This ring joins the upright wall of a hinged cover to its removable lid. Take the centre of the plan and the ring's underside as datum.

Below: a wall of 1.5 mm sheet, 390 x 300 outside, corners R20, is welded to the ring. Two lugs are welded under it near the right-hand end: one against the right-hand wall at y -113, one along the rear wall at y 145.5. When someone pushes the open cover against its stop, each is pulled with 107 N.

Above: the lid drops over the ring. The inner faces of its skirts are at x ±203.5 and y ±158.5, with R28.5 corners. Four M4 screws come in level through the side skirts, at y ±70 and 16 mm up. They must find threads that don't turn or fall out. The skirts run straight up to 29.7 mm. Ring and lid are both powder coated.

With the lid off, hands and wiring need the middle free. Yearly need: 300.

One laser-cut blank of 3 mm S235 does both jobs: a flat ring for the weld, and four ears bent up for the lid's screws.

The ring is 405.4 x 315.4 outside, so the lid drops over it with 0.8 mm all round. The opening of 368 x 278 leaves plate on both sides of the cover's wall: 7.7 mm outside, and 9.5 mm inside its inner face, where the lugs are welded. At the slots beside the ears, only 0.35 mm is left outside.

The ears come closer to the skirts than the ring does. Their outer faces stand at x ±203.35, only 0.15 mm from the skirt, a gap that the two coats fill. The screws then clamp without pulling the lid's side inward.

Each ear is 30 wide and 24 high, under the 29.7 mm where the skirt starts to bend. Slots of 3.5 mm beside each ear free the bend from the ring. A 5.4 mm hole, 16 mm up, takes an M4 press nut.

CAD program (build123d, mm):

```python
"""Lid frame. Welded on the cover's wall; its four ears take the lid's screws"""

from build123d import *

WIDTH, CORNER = 410, 30
DEPTH = 320
SIDE = WIDTH / 2
SHEET = 1.5
PLATE = 3
LID_GAP, LID_SCREW_Y, LID_SCREW_UP = 0.8, 70, 16
LID_PLAY = 0.15  # at the ears: the two coats fill it, and the lid's skirt springs over them
FRAME_OPENING = (368, 278, 25)
CLINCH_HOLE = {3: 4.2, 4: 5.4}


def front_plane(y):
    """Sketched in x and z; extrudes toward the front."""
    return Plane.XZ.offset(-y)


def side_plane(x):
    """Sketched in y and z; extrudes to the right."""
    return Plane.YZ.offset(x)


def rounds(plane, spots, d, length, mode=Mode.ADD):
    """Round bosses from the plane along its normal, or against it if the length is negative."""
    with Locations(plane), Locations(*[(u, v, length / 2) for u, v in spots]):
        Cylinder(d / 2, abs(length), mode=mode)


def holes(plane, spots, d, depth):
    rounds(plane, spots, d, depth, Mode.SUBTRACT)


def folded(points, t):
    """The section of a bent sheet whose middle runs through the points; the inside radius is one thickness."""
    points = [Vector(p) for p in points]
    ways = [(b - a).normalized() for a, b in zip(points, points[1:])]
    lefts = [Vector(-w.Y, w.X) for w in ways]
    mitres = [lefts[0], *((a + b) / (1 + a.dot(b)) for a, b in zip(lefts, lefts[1:])), lefts[-1]]
    skins = {side: [p + m * side * t / 2 for p, m in zip(points, mitres)] for side in (1, -1)}
    with BuildSketch() as section:
        Polygon(*skins[-1], *reversed(skins[1]), align=None)
        for side, skin in skins.items():
            for corner, a, b in zip(skin[1:], ways, ways[1:]):
                fillet(section.vertices().sort_by_distance(corner)[0], t if side * a.cross(b).Z > 0 else 2 * t)
    return section.sketch


def plan(inset):
    """The lid's outline, so far inside its outer face."""
    with BuildSketch() as outline:
        RectangleRounded(WIDTH - 2 * inset, DEPTH - 2 * inset, CORNER - inset)
    return outline.sketch


edge, ear_w, root, half = SIDE - SHEET - LID_PLAY, 30, 8, PLATE / 2
ears = [(s, y) for s in (1, -1) for y in (-LID_SCREW_Y, LID_SCREW_Y)]
with BuildPart() as part:
    extrude(plan(SHEET + LID_GAP), PLATE)
    with BuildSketch():
        RectangleRounded(*FRAME_OPENING)
        with Locations(*[(s * edge, y) for s, y in ears]):
            RectangleRounded(2 * root, ear_w + 2 * PLATE + 1, half)
    extrude(amount=PLATE, mode=Mode.SUBTRACT)
    for s, y in ears:
        middle = s * (edge - half)
        extrude(front_plane(y) * folded([(s * (edge - root), half), (middle, half), (middle, LID_SCREW_UP + 8)], PLATE), ear_w / 2, both=True)
    holes(side_plane(-SIDE), [(y, LID_SCREW_UP) for y in (-LID_SCREW_Y, LID_SCREW_Y)], CLINCH_HOLE[4], WIDTH)

result = part.part
```
